Two of these charge each robot vacuum, so we need 200,000 a year. The robot drives over them, and its flat nickel-plated pad, 18 mm square, comes to rest 12.5 to 13 mm above the floor. It stands 0.3 mm proud of the robot's plastic underside, whose bevelled front passes over the contact first.

Heights from the floor, lengths from the contact's centre along the robot's path. The contact is glued to a sprung plastic carrier, 18 long and 11 wide, with a flat crown at 14.2 from about -3 to +3.5. Its flanks slope down to about 10 at the front end and 11 at the rear, then drop straight. Both move in an opening 19.6 x 11.6, with its lower edge at 6.6, and can sink 3 mm. The dock's base lies below them, at 2.4. The spring presses with 2 N under the robot.

It carries 0.8 A at 19 V, and a lead is soldered to its rear end. Expect dust, mop water and thousands of dockings.

The pad arrives sideways, so the contact must be a ramp before it is a contact. A strip of brass, 9 mm wide and 0.4 thick, is bent over the carrier: up at 35° in front, flat on the crown, and down at 32° behind. The robot's bevelled underside slides up the slope and pushes it down, and the pad follows. The ends turn down over the carrier's, and the rear one takes the lead.

For that, the rear end is 1.2 mm lower than the front one. At 6.8 mm it would stop inside the opening and only 0.4 mm from its wall, so a core of about 0.5 mm soldered to its face would jam the contact. It runs down to 5.6 mm, so that the core can be soldered across it in the 1 mm below the opening. Fully sunk, it stands at 2.6 mm and still clears the base by 0.2 mm.

Brass conducts well, solders and bends. A progressive die makes the strip in one pass, with inside radii of 1.2 mm. Nickel, 5 µm thick, then guards it against damp and wear.

A flat crown on a flat pad would ride on dust. Four dimples, 0.3 mm high and 1 mm across their tops, share the 2 N, so that each presses with about 0.5 N on a small spot and wipes it at every docking. They stand at 14.9 mm, so the pad pushes them down by about 2 mm.

CAD program (CadQuery, mm):

```python
"""Dock contact."""

import cadquery as cq

CONTACT_TOP = 14.6
CONTACT_T = 0.4
CONTACT_WIDE = 9
CONTACT_BEND = 1.2
CONTACT_PROFILE = [(-9.2, 6.8), (-9.2, 10), (-3, 14.4), (3.5, 14.4), (9.2, 10.9), (9.2, 5.6)]  # the rear end takes the lead below the ramp's opening
DIMPLE_D, DIMPLE_HIGH, DIMPLES = 1, 0.3, [(x, y) for x in (-1.3, 1.3) for y in (-2, 2)]

CONTACT_MIDDLE = (CONTACT_PROFILE[2][0] + CONTACT_PROFILE[3][0]) / 2


def bent_block(offset, radius):
    """The block under the strip's middle line, grown by the offset, its legs run down to z = 0."""
    points = [(CONTACT_PROFILE[0][0], 0), *CONTACT_PROFILE[1:-1], (CONTACT_PROFILE[-1][0], 0)]
    return (
        cq.Workplane("XZ")
        .polyline(points)
        .close()
        .offset2D(offset, "intersection")
        .extrude(CONTACT_WIDE / 2, both=True)
        .edges("|Y")
        .fillet(radius)
    )


def dimples(top):
    return (
        cq.Workplane("XY", origin=(CONTACT_MIDDLE, 0, top))
        .pushPoints(DIMPLES)
        .circle(DIMPLE_D / 2 + DIMPLE_HIGH)
        .extrude(DIMPLE_HIGH, taper=45)
    )


# everything below the two ends of the strip
front_end, rear_end = CONTACT_PROFILE[0][1], CONTACT_PROFILE[-1][1]
below = (
    cq.Workplane("XZ")
    .polyline([(-10, -1), (-10, front_end), (0, front_end), (0, rear_end), (10, rear_end), (10, -1)])
    .close()
    .extrude(CONTACT_WIDE, both=True)
)

contact = (
    bent_block(CONTACT_T / 2, CONTACT_BEND + CONTACT_T)
    .cut(bent_block(-CONTACT_T / 2, CONTACT_BEND))
    .cut(below)
)

# four dimples wipe the robot's pad
contact = contact.union(dimples(CONTACT_TOP)).cut(dimples(CONTACT_TOP - CONTACT_T))

result = contact
```
